Needed: the upper cover of a small quadcopter's body, 100,000 a year. Sizes in mm; ground z = 0, middle x = 0, nose toward −y.
- The lower body ends at z 35.7 ahead of y −13.5, and at z 18.4 behind y −12.
- Four hinge posts at x ±33.3, y ±27.5 end at those heights. Each has a socket 3.5 across and 3.8 deep. A 1.7 screw comes up through it and ends 3.2 above the post.
- Beside each post, at x ±26.8, y ±32.7, stands a pin 2.6 across and 2.2 high. It heads a stop that takes 82 N sideways, and needs support.
- A button 9.5 across, with a 12 flange whose top is at z 46.45, moves freely at y −36.3.
- A plate 21.6 x 12.2 at y −15.5 covers a sensor opening of at least 15 x 7. Two hooks under it, 4 wide, snap outward beneath the cover's catches; their barbs reach x ±8.9 and have their tops at z 41.45.
- Wires inside reach z 43. The battery's tail, up to z 38.15, starts at y 47.7.
- A camera 25.8 wide looks out of the nose and tilts from level to straight down, about an axis at y −64.2, z 26. Its pins turn in slots of the lower body at x ±14.5, 4.6 across and open upward, which the cover closes. Its fin, 1.8 thick and from x −7.5 to −3, stands up to z 39 when the camera looks straight down, and has to be stopped there.
- Inboard of each post, at x ±24.4, a flat detent spring stands on edge. Its ends lie 8 to either side of the post and its top 0.3 below the lower body's edge. The cover keeps it down.
- Six tabs of the lower body stand 2 above its edge and locate the cover's sides from within. Their outer faces are at x ±22.1 (y −50), ±20.7 (y 0) and ±20.6 (y 11).

The cover has to close the hinges as well as hide the wiring. It is moulded in ABS with 1.2 mm walls, and a slide forms the battery's opening at the rear.

Over each post a 3.4 mm spigot reaches 3.5 mm into the socket, so post and cover locate each other. Its 1.35 mm pilot lets the screw bite over up to 6.7 mm, through the spigot and into the boss above.

Each stop pin enters a mortise between two legs that run out to the side wall. The slot between them is cored right to that wall, which avoids a thick lump.

The crown curves at 450 mm along and 200 mm across. Under it, a ring guides the button with 0.2 mm of clearance a side, and a cone at its mouth finds the button as the cover comes down. The sensor opening is 17 x 8.7 mm at its narrowest, inside a recess that leaves 0.25 mm round the plate.

The model, in build123d:

```python
"""Top shell."""

import math
from functools import cache
from build123d import *

WALL = 1.2
RIB = 1.1
DRAFT = 1.0  # degrees, outer walls
RIB_DRAFT = 0.6  # degrees, ribs, bosses and cored holes
BELLY = 2.0
TOP, TOP_Y = 50.7, -5  # highest point of the crown
CROWN_ALONG, CROWN_ACROSS = 450, 200  # its two radii
SEAM = {"front": 35.7, "rear": 18.4}  # where the shells meet
SEAM_STEP = (-13.5, -12)  # y at the top and at the foot of the seam's step
BODY_END, HOOD = 47.15, 38.4  # the battery's opening: y at the belly, z of its upper edge
PLAN = [(0, -71.8), (21, -69.8), (25.3, -37), (25.8, -20), (19, -9), (17.5, 50), (12, 60)]  # left half, at the front seam
PLAN_TOP = [(0, -71.4), (20.6, -69.4), (24.9, -37), (25.3, -20.2), (13, -0.3), (12, 52), (10.6, 56.5)]  # where the bevels run out
PLAN_ROUND = [9, 7, 8, 1.5, 2, 1.5, 1]
BEVEL_Z, BEVEL_FALL, BEVEL_RISE = 45.4, 0.056, 8  # foot of the bevel at y = 0, its fall per mm toward the tail, its height
WING = [(-74, 14.6), (-52, 17.4), (-31, 19.6), (-10, 21)]  # y, x of the step that runs along each side of the nose
WING_DROP = 0.7
FLANK = [(15, 48.6, 41.6, 8), (22.1, 41.0, 36.2, 4)]  # raised side panel, foot and face: x, rear y, top z, corner
BUTTON_Y = -36.3
BUTTON_D = 9.5
BUTTON_TOP = 49.2
BUTTON_SEAT = 46.8
PANEL_Y, PANEL_SIZE, PANEL_R, PANEL_SEAT = -15.5, (21.6, 12.2), 2.4, 49
PANEL_WINDOW = (17, 8)
PANEL_CATCH = 41.6
PIVOT_X, PIVOT_Y = 33.3, {"front": -27.5, "rear": 27.5}
ARM_OPEN = 39
ARM_HALF = 6.4
LUG_TIP, LUG_HALF, LUG_FLARE = 6.7, 5.0, 0.31
LUG_ROOT = {"front": -12.5, "rear": -18}
LUG_TOP = {"front": (42.6, -0.2), "rear": (24.8, -0.02)}  # z over the pivot, rise per mm outward
LUG_FOOT = {"front": (22.9, 0.04), "rear": (5.2, 0.11)}
POST_D = 5.4
SPIGOT_D, SPIGOT_L, SPIGOT_PLAY = 3.4, 3.5, 0.1  # the top shell's spigot enters the post and takes the screw
TENON_AT = (-6.5, -5.2)
TENON_D = 2.6
LEAF_T = 0.25
LEAF_R = 1.2
LEAF_BEND = 45
LEAF_FLANK = 3.4
LEAF_SEAT = 7
NOTCH_DEEP = 0.3
LEAF_PRELOAD = 0.4
LEAF_MID = LEAF_R + LEAF_T / 2
LEAF_NOSE = 2 * LEAF_MID * (1 - math.cos(math.radians(LEAF_BEND))) + LEAF_FLANK * math.sin(math.radians(LEAF_BEND))
LEAF_BACK = -(ARM_HALF - 0.1 - NOTCH_DEEP - LEAF_PRELOAD) - LEAF_NOSE - LEAF_T  # its back, from the pivot
CAMERA_Y, CAMERA_Z = -64.2, 26  # its tilt axis
FIN_X = (-7.5, -3)
FIN_T = 1.8
NOTCH = [(0, 13.8, -39.5), (18, 13.55, -51.7), (40, 13.25, -52.5)]  # z, half width, y of its back wall
NOTCH_TOP = 36.7
ORING_X = 14.5
ORING_SEAT = 4.6
LUG_PILOT = 1.35


def tan(degrees):
    return math.tan(math.radians(degrees))


def whole(half):
    """A symmetric outline, anticlockwise, from its left half."""
    return [*half, *[(-x, y) for x, y in reversed(half) if x]]


def shrunk(points, by):
    """An anticlockwise polygon with each side moved inward."""
    corners, out = [Vector(*p) for p in points], []
    for before, p, after in zip(corners[-1:] + corners, corners, corners[1:] + corners):
        a, b = (Vector(0, 0, 1).cross(v.normalized()) for v in (p - before, after - p))
        q = p + (a + b) * (by / (1 + a.dot(b)))
        out.append((q.X, q.Y))
    return out


def outline(points, rounds=None):
    """A closed wire through corners in space, each blended over its length in rounds."""
    corners = [Vector(*p) for p in points]
    if rounds is None:
        return Wire.make_polygon(corners)
    blends = []
    for before, p, after, length in zip(corners[-1:] + corners, corners, corners[1:] + corners, rounds):
        blends.append([p + (q - p).normalized() * min(length, 0.45 * (q - p).length) if q != p else p for q in (before, p, after)])
    edges = []
    for blend, following in zip(blends, blends[1:] + blends):
        edges += [Edge.make_bezier(*blend), Edge.make_line(blend[2], following[0])]
    return Wire(edges)


def skin(wires):
    return Solid.make_loft(wires, ruled=True)


def prism(points, root, tip, draft=RIB_DRAFT):
    """A drafted prism that has this outline at its tip and grows toward its root."""
    return skin([outline([(*p, z) for p in shrunk(points, -abs(z - tip) * tan(draft))]) for z in (root, tip)])


def rib(x0, x1, y0, y1, root, tip, draft=RIB_DRAFT):
    (x0, x1), (y0, y1) = sorted((x0, x1)), sorted((y0, y1))
    return prism([(x0, y0), (x1, y0), (x1, y1), (x0, y1)], root, tip, draft)


def peg(x, y, d, root, tip, draft=RIB_DRAFT):
    """A drafted boss or cored hole, d across at its tip."""
    return Solid.make_cone(d / 2 + abs(tip - root) * tan(draft), d / 2, abs(tip - root), Plane((x, y, root), z_dir=(0, 0, tip - root)))


def pin(x, y, d, root, tip):
    """A small hole or peg that grips, and so has no draft."""
    return Solid.make_cylinder(d / 2, abs(tip - root), Plane((x, y, root), z_dir=(0, 0, tip - root)))


def spigot(x, y, d, root, tip, lead=0.4):
    """A drafted post with a lead-in."""
    shoulder = tip - math.copysign(lead, tip - root)
    return peg(x, y, d, root, shoulder) + peg(x, y, d - 2 * lead, shoulder, tip, 45)


def across(profile, half):
    """A (y, z) profile drawn out across the aircraft."""
    return Solid.extrude(Face(outline([(-half, y, z) for y, z in profile])), (2 * half, 0, 0))


def both(*shapes):
    """Features of the left side, and their twins on the right."""
    return [twin for shape in shapes for twin in (shape, shape.mirror(Plane.YZ))]


def at_hinge(end, shape):
    """From a hinge's own frame (x outward, y the way the arm folds) to the body's left side."""
    return (shape if end == "front" else shape.mirror(Plane.XZ)).translate((PIVOT_X, PIVOT_Y[end], 0))


def at_open_arm(end, shape):
    """From the open arm's frame (x toward the rotor) to the body's left side."""
    return at_hinge(end, shape.rotate(Axis.Z, -ARM_OPEN))


def crown_z(x, y):
    return TOP - (y - TOP_Y) ** 2 / (2 * CROWN_ALONG) - x**2 / (2 * CROWN_ACROSS)


@cache
def crown(inset=0):
    """All that lies under the doubly curved top."""
    with BuildPart() as dome:
        with BuildSketch(Plane.XZ.offset(-TOP_Y)):
            with BuildLine():
                edge = crown_z(35, TOP_Y) - inset
                Bezier((-35, edge), (0, 2 * (TOP - inset) - edge), (35, edge))
                Polyline((35, edge), (35, -5), (-35, -5), (-35, edge))
            make_face()
        revolve(axis=Axis((0, TOP_Y, TOP - CROWN_ALONG), (1, 0, 0)), revolution_arc=24)
    return dome.part.rotate(Axis((0, TOP_Y, TOP - CROWN_ALONG), (1, 0, 0)), -12)


def seam_line():
    """The parting of the shells from the side, nose to tail."""
    return [(-110, SEAM["front"]), (SEAM_STEP[0], SEAM["front"]), (SEAM_STEP[1], SEAM["rear"]), (opening_y(SEAM["rear"]), SEAM["rear"])]


def opening_y(z):
    return BODY_END + (z - BELLY) * tan(RIB_DRAFT)


def under_top_shell(half=70):
    return across([*seam_line(), (opening_y(HOOD), HOOD), (100, HOOD), (100, -30), (-110, -30)], half)


def lug(end, upper, inset=0):
    """Half of a hinge lug, from the seam up or down."""
    root, (height, rise), way = LUG_ROOT[end] - 2 * inset, (LUG_TOP if upper else LUG_FOOT)[end], 1 if upper else -1
    wide = LUG_HALF + (LUG_TIP - root) * LUG_FLARE
    plan = [(root, -wide), (LUG_TIP, -LUG_HALF), (LUG_TIP, LUG_HALF), (root, wide)]
    lean, start = abs(height - SEAM[end]) * tan(DRAFT), SEAM[end] - way * (0.5 + inset)
    wires = [outline([(x, y, start) for x, y in shrunk(plan, inset)], [1.2] * 4)]
    for more, short in ((0, 0.5), (0.5, 0)):  # wall, then the broken edge
        wires.append(outline([(x, y, height + rise * x - way * (inset + short)) for x, y in shrunk(plan, inset + lean + more)], [1.2] * 4))
    return at_hinge(end, skin(wires))


def flank(inset=0):
    """The raised panel on the side of the top shell."""
    wires = []
    for x, rear, top, corner in FLANK:
        points = [(-18, 10), (rear - inset / 2 + 0.5, 10), (rear - inset / 2, top - inset / 2), (-18, top - inset / 2)]
        wires.append(outline([(x - inset - 0.013 * y - (z - SEAM["rear"]) * tan(DRAFT), y, z) for y, z in points], [1, 1, corner, 1]))
    return skin(wires)


def wing(inset=0):
    """What is cut from the crown beside the step on the nose."""
    return Solid.make_loft([outline([(x - inset - 1.3, y, crown_z(x, y) + 0.5 - inset), (x - inset, y, crown_z(x, y) - WING_DROP - inset),
                                     (30, y, crown_z(28, y) - WING_DROP - inset), (30, y, 56), (x - inset - 1.3, y, 56)]) for y, x in WING])


@cache
def top_skin(inset=0):
    rounds = [*PLAN_ROUND, *PLAN_ROUND[:0:-1]]
    bevel = BEVEL_Z - inset / 3
    with BuildPart() as body:
        add(skin([outline([(x, y, 16 - inset) for x, y in shrunk(whole(PLAN), inset - 0.3)], rounds),
                  outline([(x, y, bevel - BEVEL_FALL * y) for x, y in shrunk(whole(PLAN), inset + 0.2)], rounds),
                  outline([(x, y, bevel - BEVEL_FALL * y + BEVEL_RISE) for x, y in shrunk(whole(PLAN_TOP), inset)], rounds)]))
        add(crown(inset), mode=Mode.INTERSECT)
        add(both(wing(inset)), mode=Mode.SUBTRACT)
        add(both(flank(inset)))
        add(both(lug("front", True, inset), lug("rear", True, inset)))
    return body.part


def camera_brow():
    """The upper edge of the camera's opening."""
    with BuildPart() as brow:
        with BuildSketch(Plane.XZ.offset(66)):
            with Locations((0, NOTCH_TOP - 3)):
                RectangleRounded(2 * NOTCH[-1][1] + 0.4, 6, 2)
        extrude(amount=8)
    return brow.part


def button_hole():
    radius = BUTTON_D / 2 + 0.2
    with BuildPart() as hole:
        with BuildSketch(Plane.YZ):
            Polygon((0, BUTTON_SEAT - 1), (radius, BUTTON_SEAT - 1), (radius + 0.05, BUTTON_TOP - 0.3), (radius + 2, BUTTON_TOP + 2.5), (0, BUTTON_TOP + 2.5), align=None)
        revolve(axis=Axis.Z)
    return hole.part.translate((0, BUTTON_Y, 0))


def button_lead():
    """Finds the button as the shell comes down."""
    return peg(0, BUTTON_Y, BUTTON_D + 0.4, BUTTON_SEAT - 0.1, BUTTON_SEAT + 0.8, 35)


def panel_recess():
    with BuildPart() as recess:
        with BuildSketch(Plane.XY.offset(PANEL_SEAT)):
            with Locations((0, PANEL_Y)):
                RectangleRounded(PANEL_SIZE[0] + 0.5, PANEL_SIZE[1] + 0.5, PANEL_R + 0.25)
        extrude(amount=3, taper=-2)
    return recess.part


def panel_window():
    window_x, window_y = PANEL_WINDOW[0] / 2, PANEL_WINDOW[1] / 2
    return rib(-window_x, window_x, PANEL_Y - window_y, PANEL_Y + window_y, 52, PANEL_CATCH - 0.1, 3)


@cache
def make_top_shell():
    window_x = PANEL_WINDOW[0] / 2
    with BuildPart() as room:
        add(top_skin(WALL))
        add(peg(0, BUTTON_Y, BUTTON_D + 0.4 + 2 * WALL, 55, BUTTON_SEAT), mode=Mode.SUBTRACT)  # guides the button
        add(rib(-12.2, 12.2, PANEL_Y - 7.5, PANEL_Y + 7.5, 55, PANEL_SEAT - WALL), mode=Mode.SUBTRACT)  # tray of the panel
        add(both(rib(window_x - 0.5, window_x + WALL + 0.4, PANEL_Y - 3, PANEL_Y + 3, 55, PANEL_CATCH)), mode=Mode.SUBTRACT)  # its catches
        add(rib(*FIN_X, -73, CAMERA_Y - FIN_T / 2 - 0.1, 55, NOTCH_TOP + 0.4) - rib(FIN_X[0] + 1.4, FIN_X[1] - 1.4, -74, CAMERA_Y - 2.6, 30, 56), mode=Mode.SUBTRACT)  # the camera's stop, looking down
        for end in SEAM:
            for side in (1, -1):  # keep the detent spring down
                add(both(at_hinge(end, rib(LEAF_BACK - 0.2, LEAF_BACK + 1, side * LEAF_SEAT, side * 11, LUG_TOP[end][0] + 1.2, SEAM[end] - 1))), mode=Mode.SUBTRACT)
            add(both(at_open_arm(end, rib(0, 9, -RIB / 2, RIB / 2, LUG_TOP[end][0] + 1.2, SEAM[end] + 0.3))), mode=Mode.SUBTRACT)  # braces the hinge's boss
            (x, y), roof = TENON_AT, LUG_TOP[end][0] + 2.5
            keyhole = peg(x, y, TENON_D + SPIGOT_PLAY, SEAM[end] - 2, roof) + rib(x - 1, x + 1, -12, y, SEAM[end] - 2, roof)  # cored out to the wall
            mortise = peg(x, y, TENON_D + 2.1, roof, SEAM[end] - 1) + rib(x - 2, x + 2, -11, y, roof, SEAM[end] - 1) - keyhole
            add(both(at_hinge(end, mortise)), mode=Mode.SUBTRACT)
    with BuildPart() as shell:
        add(top_skin())
        add([under_top_shell(), camera_brow()], mode=Mode.SUBTRACT)
        add(room.part, mode=Mode.SUBTRACT)
        for end in SEAM:
            x, y, tip = PIVOT_X, PIVOT_Y[end], SEAM[end] - SPIGOT_L
            add(both((peg(x, y, POST_D - 0.4, LUG_TOP[end][0] + 2, SEAM[end]) & lug(end, True, WALL / 2)) + spigot(x, y, SPIGOT_D, SEAM[end] + 1, tip)))
            add(both(pin(x, y, LUG_PILOT, tip - 1, LUG_TOP[end][0] - 1.6)), mode=Mode.SUBTRACT)
        tongue = rib(ORING_X - 0.7, ORING_X + 0.7, CAMERA_Y - 2.1, CAMERA_Y + 2.1, 50, CAMERA_Z + ORING_SEAT / 2) & crown(WALL - 0.2)  # closes the camera's bearing
        add(both(tongue))
        add([panel_recess(), panel_window()], mode=Mode.SUBTRACT)
        add(button_hole() + button_lead(), mode=Mode.SUBTRACT)
    return shell.part


result = make_top_shell()
```
